- Houses heater and air controls beside a robot's column. It holds 230 V and must be earthed. 300 a year.
- Datum: column's outer face and front, and the box's underside, which lies 183 above the column's; x outward, y back, z up, in mm.
- Column threads: M4 at y 15 and 75, z 26 and 266. Leads enter at y 49, z 76.
- Front, on x 50: rocker switch 28 x 22 at z 250; temperature controller 45 x 45 at z 191, 92 deep; gauge 40 at z 103, three M3 on radius 25.5; regulator 30 at z 43, 72 wide behind.
- On top, y 54: round connector 16 at x 76, air fitting 12 at x 19.
- At the back: air fitting 12 at x 80, z 43.
- Inside, on the column's side: relay 58 x 45 and valve 80 x 56 over its ports, two M3 each.
- Up to 110 wide, 160 deep and 310 high. Mechanics need the whole outer side open.

Mains inside calls for earthed metal, so I fold the box from one blank of 1.5 mm DC01 steel, with laser-cut openings and a powder coat. At 300 a year that needs no tooling of its own.

The back of the tray lies on the column and the open side faces outward, so every instrument can be reached once the lid is off. It is 292 mm high and 140 mm deep, which leaves 46 mm behind the controller for its wires.

Top and bottom walls have inward lips of 16 mm. They carry clinch nuts for the lid and stiffen the opening; front and back have none. Gauge, relay and valve get clinch nuts too, eleven in all, because 1.5 mm is too thin for threads. The lead hole is 18 mm, for a grommet, and a 4 mm hole takes the earth stud. The stud's seat is masked from the powder coat, so that the earth lug lies on bare steel. At 292 mm it doesn't fit our tumbler, so a cutter breaks the free edges.

CAD program (CadQuery, mm):

```python
"""Side box, drawn from the middle of its face on the column: x up, y back, z outward.

Places on the robot, such as BOX_X, have the brief's datum at (-257, 336, 229), and their x runs inward.
"""

import cadquery as cq

BASE_W = 458
ROCKER_W, ROCKER_H = 28, 22  # KCD4 cut-out
COLUMN_W = 28
COLUMN_D = 90
COLUMN_Y = 336
COLUMN_MID = COLUMN_Y + COLUMN_D / 2
BOX_W, BOX_H, BOX_T, BOX_Z = 100, 292, 1.5, 229
BOX_D, BOX_LIP, LID_SCREW = 140, 16, 11
BOX_X = -BASE_W / 2 - COLUMN_W
SWITCH_Z, PID_Z, GAUGE_Z, REGULATOR_Z = 479, 420, 332, 272
PID_CUTOUT = 45
GAUGE_D = 40
GAUGE_SCREW_R = 25.5
REGULATOR_D = 30
PLUG_X, FITTING_X, BOX_TOP_Y, PLUG_D, FITTING_D = -333, -276, 390, 16, 12
BOX_DUCT_D, BOX_DUCT_Y, BOX_DUCT_Z = 18, 385, 305
SSR_YZ, SSR_SCREWS, VALVE_YZ, VALVE_SCREWS, BOX_EARTH_YZ = (445, 474), 47.6, (448, 345), 30, (360, 380)
REGULATOR_PORT = 30
CLEARANCE = {3: 3.4, 4: 4.5, 5: 5.5, 6: 6.6, 10: 11}
CLINCH_HOLE = 4.2
SIDES = (1, -1)

MID_Y, MID_Z = COLUMN_Y + BOX_D / 2, BOX_Z + BOX_H / 2
PANEL = BOX_W / 2  # height of the panel's centre line above the floor
DEPTH = BOX_W - BOX_T


def own(y, z):
    """A place on the robot, in the x and y of the box."""
    return z - MID_Z, y - MID_Y


def window(x, y, w, h, r):
    """A rectangle with round corners."""
    return cq.Sketch().push([(x, y)]).rect(w, h).reset().vertices().fillet(r)


def block(a, b, z0, z1):
    return cq.Workplane("XY", origin=(0, 0, z0)).box(a, b, z1 - z0, centered=(True, True, False))


def tray(a, b, depth, t, lip):
    """A folded tray on z = 0. Its end walls have an inward lip; its side walls close the corners."""
    relief = 2.5 * t
    ends = (
        block(a, b - 2 * relief, 0, depth).edges("|Y").fillet(2 * t)
        .cut(block(a - 2 * t, b, t, depth - t).edges("|Y").fillet(t))
        .cut(block(a - 2 * lip, b, depth - 2 * t, depth + t))
    )
    sides = (
        block(a - 2 * relief, b, 0, depth).edges("|X and <Z").fillet(2 * t)
        .cut(block(a, b - 2 * t, t, depth + t).edges("|X and <Z").fillet(t))
    )
    body = ends.union(sides)
    for k in SIDES:
        body = body.union(block(a, t, relief, depth).translate((0, k * (b - t) / 2, 0)))
        body = body.union(block(t, b - 2 * t - 0.6, relief, depth - relief).translate((k * (a - t) / 2, 0, 0)))
    return body


FLOOR = cq.Workplane("XY")
LID = cq.Workplane("XY", origin=(0, 0, DEPTH))
FRONT = cq.Workplane("XZ", origin=(0, -BOX_D / 2, 0))
REAR = cq.Workplane("XZ", origin=(0, BOX_D / 2, 0))
TOP = cq.Workplane("YZ", origin=(BOX_H / 2, 0, 0))

p = tray(BOX_H, BOX_D, DEPTH, BOX_T, BOX_LIP)

# Front panel
p = p.copyWorkplane(FRONT).placeSketch(window(SWITCH_Z - MID_Z, PANEL, ROCKER_H, ROCKER_W, 1)).cutBlind(-BOX_T)
p = p.copyWorkplane(FRONT).placeSketch(window(PID_Z - MID_Z, PANEL, PID_CUTOUT, PID_CUTOUT, 0.5)).cutBlind(-BOX_T)
p = p.copyWorkplane(FRONT).pushPoints([(GAUGE_Z - MID_Z, PANEL)]).circle((GAUGE_D + 1) / 2).cutBlind(-BOX_T)
p = p.copyWorkplane(FRONT).pushPoints([(REGULATOR_Z - MID_Z, PANEL)]).circle((REGULATOR_D + 0.5) / 2).cutBlind(-BOX_T)
p = (
    p.copyWorkplane(FRONT).center(GAUGE_Z - MID_Z, PANEL)
    .polarArray(GAUGE_SCREW_R, 0, 360, 3).circle(CLINCH_HOLE / 2).cutBlind(-BOX_T)
)

# Socket and air fittings
p = p.copyWorkplane(TOP).pushPoints([(BOX_TOP_Y - MID_Y, BOX_X - PLUG_X)]).circle((PLUG_D + 0.2) / 2).cutBlind(-BOX_T)
p = p.copyWorkplane(TOP).pushPoints([(BOX_TOP_Y - MID_Y, BOX_X - FITTING_X)]).circle((FITTING_D + 0.2) / 2).cutBlind(-BOX_T)
p = (
    p.copyWorkplane(REAR).pushPoints([(REGULATOR_Z - MID_Z, PANEL + REGULATOR_PORT)])
    .circle((FITTING_D + 0.2) / 2).cutBlind(BOX_T)
)

# Floor, on the column
p = p.copyWorkplane(FLOOR).pushPoints([own(BOX_DUCT_Y, BOX_DUCT_Z)]).circle(BOX_DUCT_D / 2).cutBlind(BOX_T)
p = p.copyWorkplane(FLOOR).pushPoints([own(*BOX_EARTH_YZ)]).circle(4 / 2).cutBlind(BOX_T)
p = (
    p.copyWorkplane(FLOOR).center(0, COLUMN_MID - MID_Y)
    .rarray(240, 60, 2, 2).circle(CLEARANCE[4] / 2).cutBlind(BOX_T)
)
ssr_x, ssr_y = own(*SSR_YZ)
valve_x, valve_y = own(*VALVE_YZ)
nuts = [(ssr_x + k * SSR_SCREWS / 2, ssr_y) for k in SIDES] + [(valve_x, valve_y + k * VALVE_SCREWS / 2) for k in SIDES]
p = p.copyWorkplane(FLOOR).pushPoints(nuts).circle(CLINCH_HOLE / 2).cutBlind(BOX_T)

# Lid nuts in the lips
p = (
    p.copyWorkplane(LID).rarray(BOX_H - 2 * LID_SCREW, BOX_D - 40, 2, 2)
    .circle(CLINCH_HOLE / 2).cutBlind(-BOX_T)
)

result = p
```
